A spring holds the tail of a laser head down on its lifting screw. This part passes on the force while the tail slides beneath it. Heights are from the tail's top at mid-travel, plan positions from the lift axis.

- Tail: 13 mm wide, moving 4.5 mm each way, both vertically and sideways. A post rises from it 6 mm ahead of the axis, with a 1.7 mm fillet at its foot.
- Spring: 8 mm across, 30 mm free, 1.24 N/mm, solid at 8.8 mm. It stands 1.5 mm behind the axis, its upper end at 16.5 mm, and must press with 12 to 24 N.
- Room: aluminium walls 11.5 mm either side and 7.5 mm behind, with 5 mm corner radii; roof at 14.5 mm.
- The walls must keep this part from following the tail sideways.
- If someone lifts the tail by hand, the spring must not go solid.
- No upkeep, some dust. 200 a year.

Friction here would disturb the sideways aim, so the shoe is PTFE. At a friction coefficient of about 0.1 the tail drags on it with 24 x 0.1 = 2.4 N. It is milled from a block, as its outline is not round.

It fills the room with 0.2 mm to spare at the rear and on each side, so the walls hold it while the tail moves. At the front it ends 4.3 mm ahead of the axis, exactly where the post's fillet begins.

The height of 9.5 mm leaves 5 mm below the roof. Normal travel needs 4.5 mm. If the tail is lifted further, the shoe meets the roof with the spring still 10.5 mm long, clear of its 8.8 mm solid length.

The spring stands in an 8.4 mm hole over a 1 mm floor. That makes it 15.5 mm long at mid-travel, and 1.24 x (14.5 ± 4.5) gives 12 to 24 N. The deep hole also keeps the spring upright.

The part in OpenSCAD (millimetres):

```openscad
// Spring shoe.

$fn = 96;

EDGE = 0.5;
CORNER = 1;
BASE_T = 10;
PLATE_H = 7.5;
BLOCK_Z = BASE_T + PLATE_H;
// the room around the shoe; its walls also stop the tail if it is pushed too far sideways
ROOM_BACK = -7.5;
ROOM_Y = 11.5;
ROOM_H = 28.5;
ROOM_R = 5;
TAIL_Z = 22.5;
TIP_Z = [6, 9];
SPRING_X = -1.5;
SPRING_SEAT = 8.4;
// the shoe meets the roof before its spring is solid
SHOE_FLOOR = 1;
SHOE_FRONT = 4.3;
SHOE_GAP = 0.2;
SHOE_RISE = 5;
SHOE_T = BLOCK_Z + ROOM_H - SHOE_RISE - TAIL_Z - TIP_Z[1];

eps = 0.01;

// Corners [x, y, radius] on the near side, and back along the far side.
function both_sides(half) = concat(
    half,
    [for (i = [len(half) - 1 : -1 : 0]) [half[i][0], -half[i][1], half[i][2]]]
);

SHOE = both_sides([
    [ROOM_BACK + SHOE_GAP, SHOE_GAP - ROOM_Y, ROOM_R - SHOE_GAP],
    [SHOE_FRONT, SHOE_GAP - ROOM_Y, CORNER]
]);

// A rounded block around the origin, with its top edges chamfered.
module prism(corners, amount, edge) {
    hull()
        for (c = corners) {
            r = c[2];
            translate([c[0] - sign(c[0]) * r, c[1] - sign(c[1]) * r, 0]) {
                cylinder(r = r, h = amount - edge);
                translate([0, 0, amount - edge])
                    cylinder(r1 = r, r2 = r - edge, h = edge);
            }
        }
}

difference() {
    prism(SHOE, SHOE_T, EDGE);
    translate([SPRING_X, 0, SHOE_FLOOR])
        cylinder(d = SPRING_SEAT, h = SHOE_T - SHOE_FLOOR + eps);
}
```
